Left side of a drone's camera frame. Origin: middle of the craft, x forward, y left, z up.

- Rear foot: on the deck, z = 23.5, M2 at (26.8, 11.3). The deck is open within y ±8.2 ahead of x = 23.5.
- Front foot: on a ledge, z = 9.5, M2 at (57.8, 10.3). Nothing may go lower.
- Spacers to the other side, at (x, z): (26.8, 36.8) ending at y = 6.5 and (65.4, 35.4) ending at y = 11, both tapped M2; (66.5, 12.5) with its shoulder at y = 11 and a spigot 1.9 across, 1.3 long.
- A rubber disc that holds the camera turns in a 22 mm bore at (75.5, 25.2), in a web from y = 11 to 13.5. Its tabs sweep 13.2 mm from the axis, flat on the outer face.
- Antenna grommet: upright 5.5 mm hole at (41.2, 14.8), panel z 30.6 to 32.6.

A crash pushes 50 N rearward at the front, near z = 15 and y = 13.5. Keep it light and clear of the lens's view. 1,500 a year.

The two spacer planes, y = 6.5 and y = 11, give the shape: a thin beam that steps outward to a wider head between x = 59 and 64. The beam is 1.5 mm thick, and the head has the disc's 2.5 mm. Sheet can't change thickness like that, so the cheek is milled.

The crash load acts 6.25 mm outside the beam's middle. If only the 5.6 mm land under the lowest slot carried it, the stress would be 50 x 6.25 / 2.1 = about 150 MPa. 7075-T6 yields near 500, so there is room for harder knocks.

A window between the feet and three slots behind the head take out weight. The feet are 2.5 mm thick; the rear one and the antenna lug blend into the beam with 1.5 mm radii.

The front spacer's screw reaches into the circle that the disc's tabs sweep, so its 1.3 mm head sinks into a counterbore 1.4 mm deep. The lower spacer gets a blind 2 mm socket. The head's inner front edges are bevelled 1.8 mm to clear the lens's view.

The model, in CadQuery:

```python
"""Left cheek."""

from itertools import pairwise
from math import hypot, radians, sqrt, tan
import cadquery as cq

DECK_Z = 21  # underside of the deck; its top is PLATE_TOP
NOSE_SCREW, FRONT_SCREW = (26.8, 11.3), (57.8, 10.3)
M2_CLEAR = 2.2
M2_WIDE = 2.4  # in the feet
BUTTON_H = 1.3
KERB_Z = 9.5
PLATE_T = 2.5
PLATE_TOP = DECK_Z + PLATE_T
BEAM_Y, HEAD_Y = (6.5, 8), (11, 13.5)
JOG_OUT_X, JOG_OUT_ANGLE, JOG_IN_X, JOG_IN_ANGLE = 59, 30, 59.7, 41
HEAD_OUT_X = JOG_OUT_X + (HEAD_Y[1] - BEAM_Y[1]) * tan(radians(JOG_OUT_ANGLE))
HEAD_IN_X = JOG_IN_X + (HEAD_Y[0] - BEAM_Y[0]) * tan(radians(JOG_IN_ANGLE))
FOOT_R, FOOT_T, BLEND_R = 2, 2.5, 1.5
CHEEK_X, BEAM_TOP, HEAD_TOP, KNEE_Z, WINDOW_TOP = NOSE_SCREW[0] - FOOT_R, 34.5, 39.5, 18.5, 28.7
REAR_SPACER, FRONT_SPACER, LOWER_SPACER = (NOSE_SCREW[0], 36.8), (65.4, 35.4), (66.5, 12.5)
LEDGE = (51.5, BEAM_Y[1] + BLEND_R)  # runs back from the front foot, on the same ledge
TIP, CHIN = (91.3, 15), (81.5, KERB_Z)
BROW = [(66.3, HEAD_TOP), (81.5, HEAD_TOP), (88, 34.5), TIP, CHIN]  # bevelled inside, clear of the lens
BROW_BEVEL, NECK_X = 1.8, 59.3
WINDOW = [(49.3, KERB_Z), (54, KNEE_Z), (48.5, WINDOW_TOP), (35.5, WINDOW_TOP), (30, KNEE_Z), (36, KERB_Z)]
HEEL_X, CHEEK_CORNER_R, CHEEK_INSIDE_R = 32.5, 1, 1.8
GILLS, GILL_END_X, GILL_W = [(50.3, 28.7), (53.3, 22.7), (55.6, 16.7)], 61.3, 3.2
COUNTERBORE_D, COUNTERBORE_DEPTH = 4, BUTTON_H + 0.1  # the disc's tabs pass over the head
SOCKET_D, SOCKET_DEPTH = 2, 1.5  # in the cheeks, for the lower spacer
LUG, LUG_R, LUG_Z, LUG_T, LUG_HOLE_D = (41.2, 14.8), 4, 30.6, 2, 5.5
CAMERA = (75.5, 25.2)
SEAT_D = 22


def level(z):
    return cq.Workplane("XY", origin=(0, 0, z))


def side_view(y):
    """Sketches in (x, z) at that y; its normal points to -y."""
    return cq.Workplane("XZ", origin=(0, y, 0))


def corners(body, points):
    """The edges along y that stand at these (x, z) points."""
    return body.edges("|Y").filter(
        lambda e: any(hypot(e.Center().x - x, e.Center().z - z) < 0.01 for x, z in points)
    )


def cheek_profile():
    inner, outer = BEAM_Y[0], HEAD_Y[1]
    ear_x, ear_z = REAR_SPACER
    ear_root, neck = (ear_x + FOOT_R, BEAM_TOP), (NECK_X, BEAM_TOP)
    heel, knee = (HEEL_X, KERB_Z), (CHEEK_X, KNEE_Z)
    profile = (
        side_view(outer)
        .moveTo(CHEEK_X, ear_z)
        .threePointArc((ear_x, ear_z + FOOT_R), (ear_x + FOOT_R, ear_z))
        .polyline([ear_root, neck, *BROW, *WINDOW, heel, knee], includeCurrent=True)
        .close()
        .extrude(outer - inner)
    )
    profile = corners(profile, [ear_root, neck, *WINDOW[1:-1]]).fillet(CHEEK_INSIDE_R)
    return corners(profile, [*BROW, WINDOW[0], WINDOW[-1], heel, knee]).fillet(CHEEK_CORNER_R)


def make_left_cheek():
    inner, outer = BEAM_Y[0], HEAD_Y[1]
    tip = TIP[0] + 1
    # Plan: the beam steps out to the head
    cheek = (
        level(KERB_Z)
        .polyline([(CHEEK_X, inner), (JOG_IN_X, inner), (HEAD_IN_X, HEAD_Y[0]), (tip, HEAD_Y[0]), (tip, outer),
                   (HEAD_OUT_X, outer), (JOG_OUT_X, BEAM_Y[1]), (CHEEK_X, BEAM_Y[1])])
        .close()
        .extrude(HEAD_TOP - KERB_Z)
        .intersect(cheek_profile())
    )
    for (x0, z0), (x1, z1) in pairwise(BROW):
        edge = cq.Vector(x1 - x0, 0, z1 - z0)
        run = edge.normalized() * (BROW_BEVEL * 2)
        start = cq.Vector(x0, HEAD_Y[0], z0) - run
        bevel = (
            cq.Workplane(cq.Plane(origin=start, xDir=(0, 1, 0), normal=edge))
            .polyline([(0, 0), (0, -BROW_BEVEL), (BROW_BEVEL, 0)])
            .close()
            .extrude((edge + run * 2).Length)
        )
        cheek = cheek.cut(bevel)

    # Rear foot and antenna lug, each blended up into the beam
    for (x, y), r, z, thick in ((NOSE_SCREW, FOOT_R, PLATE_TOP, FOOT_T), (LUG, LUG_R, LUG_Z, LUG_T)):
        foot = (
            level(z)
            .moveTo(x - r, BEAM_Y[1])
            .lineTo(x - r, y)
            .threePointArc((x, y + r), (x + r, y))
            .lineTo(x + r, BEAM_Y[1])
            .close()
            .extrude(thick)
        )
        top = z + thick
        mid = BLEND_R * (1 - sqrt(0.5))
        blend = (
            cq.Workplane("YZ", origin=(x, 0, 0))
            .moveTo(BEAM_Y[1], top)
            .lineTo(BEAM_Y[1] + BLEND_R, top)
            .threePointArc((BEAM_Y[1] + mid, top + mid), (BEAM_Y[1], top + BLEND_R))
            .close()
            .extrude(r, both=True)
        )
        cheek = cheek.union(foot).union(blend)

    # Front foot
    heel = (FRONT_SCREW[0] - FOOT_R, outer)
    foot = (
        level(KERB_Z)
        .polyline([LEDGE, (LEDGE[0], BEAM_Y[1]), (JOG_OUT_X, BEAM_Y[1]), (HEAD_OUT_X, outer), heel, (heel[0], LEDGE[1])])
        .close()
        .extrude(FOOT_T)
        .edges("|Z").edges(">Y").edges("<X")
        .fillet(FOOT_R)
    )
    cheek = cheek.union(foot)

    # The gills and the disc's seat
    for x, z in GILLS:
        gill = side_view(outer).center((x + GILL_END_X) / 2, z).slot2D(GILL_END_X - x, GILL_W).extrude(outer - inner)
        cheek = cheek.cut(gill)
    cheek = cheek.cut(side_view(outer).moveTo(*CAMERA).circle(SEAT_D / 2).extrude(outer - inner))

    for screw, z, d, thick in (
        (NOSE_SCREW, PLATE_TOP, M2_WIDE, FOOT_T),
        (FRONT_SCREW, KERB_Z, M2_WIDE, FOOT_T),
        (LUG, LUG_Z, LUG_HOLE_D, LUG_T),
    ):
        cheek = cheek.cut(level(z).moveTo(*screw).circle(d / 2).extrude(thick))
    spacers = side_view(outer).pushPoints([REAR_SPACER, FRONT_SPACER]).circle(M2_CLEAR / 2).extrude(outer - inner)
    socket = side_view(HEAD_Y[0]).moveTo(*LOWER_SPACER).circle(SOCKET_D / 2).extrude(-SOCKET_DEPTH)
    counterbore = side_view(outer).moveTo(*FRONT_SPACER).circle(COUNTERBORE_D / 2).extrude(COUNTERBORE_DEPTH)
    return cheek.cut(spacers).cut(socket).cut(counterbore)


result = make_left_cheek()
```
